- In a cable-driven prosthetic hand, this part keeps slack rope on the pulley and holds the tube through which the rope leaves.
- Datum: the pulley's axis on the chassis face. Angles run anticlockwise.
- Pulley: 48 mm across, from 0.7 to 5.2 mm above the chassis.
- Rope: 1.6 mm, at 22.5 mm radius and 2.95 mm above the chassis. It leaves on a tangent at 21°, clockwise.
- Exit tube: on the rope's line. Its 3.3 mm nose starts 12.5 mm from the tangent point; its 4.3 mm shank starts at 15 mm. It is pushed in from outside and must stop at that step.
- Chassis: two 3.2 mm holes at 28.6 mm radius, at 25° and 57°.
- Load: 91 N on the tube, toward the pulley, 24 mm along the rope's line.
- Yearly need: 500.

A rope can only leave its groove if the gap at the rim is wider than the rope. So the guide's inner edge follows the pulley at 24.5 mm radius: 0.5 mm of gap against a 1.6 mm rope.

That edge is a flat curve, so the piece is cut by laser from 6.35 mm 6061 plate. The thickness is set by the tube: a 4.2 mm bore centred 2.95 mm up leaves 0.85 mm of metal below and 1.3 mm above.

The seat is milled with the piece on edge. It is stepped, 4.2 and 3.2 mm, so the tube is a press fit and its shoulder finds the depth.

Both screw holes are tapped M3, so screws enter from behind the chassis and no nut stands near the pulley. The side pull acts about 26.5 mm from the nearer screw. Over their 15.8 mm spacing the other one takes 91 × 26.5 / 15.8 = 153 N. The nearer one must balance that and the pull together. The two lie 30.5° apart, so it takes √(91² + 153² + 2 × 91 × 153 × cos 30.5°) = 236 N. On the 5.03 mm² of an M3 thread that is 47 MPa, little for a steel screw.

The model, in CadQuery:

```python
"""Cable guide. A shoe that keeps the slack cable in its groove. Its toe holds the exit tube clear of the pulley, against the side pull of the harness."""

import math
import cadquery as cq


def polar(radius, angle, centre=(0, 0)):
    return centre[0] + radius * math.cos(math.radians(angle)), centre[1] + radius * math.sin(math.radians(angle))


PRESS_TUBE = 0.1  # the acetal exit tube over its seat in the cable guide
END_PLAY = 0.1
M3 = 3
FLANGE, PULLEY_T = 0.6, 4.5
HUB_LAYER = END_PLAY + FLANGE
CABLE_LAYER = HUB_LAYER + PULLEY_T / 2
PULLEY_R = 24
CABLE_R = 22.5
EXIT_ANGLE = 21  # where the cable leaves the pulley, and so the exit tube's angle to the Y axis
TUBE_START = 12.5
TUBE_LENGTH = 13.5
TUBE_D = 4.3
TUBE_NOSE_D = 3.3
TUBE_NOSE = 2.5
GUIDE_R, GUIDE_SPAN, GUIDE_BOSS_R, GUIDE_SHOE, GUIDE_T, GUIDE_TOE_R, GUIDE_TOE_ANGLE = 28.6, 32, 4, 0.5, 6.35, 2, -25
GUIDE_HOLES = [polar(GUIDE_R, angle) for angle in (EXIT_ANGLE + 4, EXIT_ANGLE + 4 + GUIDE_SPAN)]
GUIDE_OUTLINE = [(*polar(GUIDE_R - GUIDE_BOSS_R + GUIDE_TOE_R, GUIDE_TOE_ANGLE), GUIDE_TOE_R), (19, 0, 10), (39, 6, -10), (*GUIDE_HOLES[0], GUIDE_BOSS_R), (28, 24.5, -8),
                 (*GUIDE_HOLES[1], GUIDE_BOSS_R), (0, 0, -PULLEY_R - GUIDE_SHOE)]


def belt(circles):
    """The outline of a belt drawn round circles (x, y, radius), anticlockwise; a minus radius presses it in."""
    runs = []
    for (ax, ay, ra), (bx, by, rb) in zip(circles, circles[1:] + circles[:1]):
        way = math.degrees(math.atan2(by - ay, bx - ax) - math.asin((rb - ra) / math.hypot(bx - ax, by - ay)))
        runs.append((polar(ra, way - 90, (ax, ay)), polar(rb, way - 90, (bx, by))))
    outline = cq.Workplane("XY").moveTo(*runs[0][0])
    for (_, stop), (following, _) in zip(runs, runs[1:] + runs[:1]):
        outline = outline.lineTo(*stop).tangentArcPoint(following, relative=False)
    return outline.close()


holes = cq.Workplane("XY").pushPoints(GUIDE_HOLES).circle(M3 / 2).extrude(GUIDE_T)
piece = belt(GUIDE_OUTLINE).extrude(GUIDE_T).cut(holes)

shoulder = cq.Plane(
    origin=(*polar(TUBE_START + TUBE_NOSE, EXIT_ANGLE - 90, polar(CABLE_R, EXIT_ANGLE)), CABLE_LAYER),
    xDir=(0, 0, 1),
    normal=(*polar(1, EXIT_ANGLE - 90), 0),
)
for diameter, depth in ((TUBE_D, TUBE_LENGTH), (TUBE_NOSE_D, -TUBE_LENGTH)):
    piece = piece.cut(cq.Workplane(shoulder).circle((diameter - PRESS_TUBE) / 2).extrude(depth))

result = piece
```
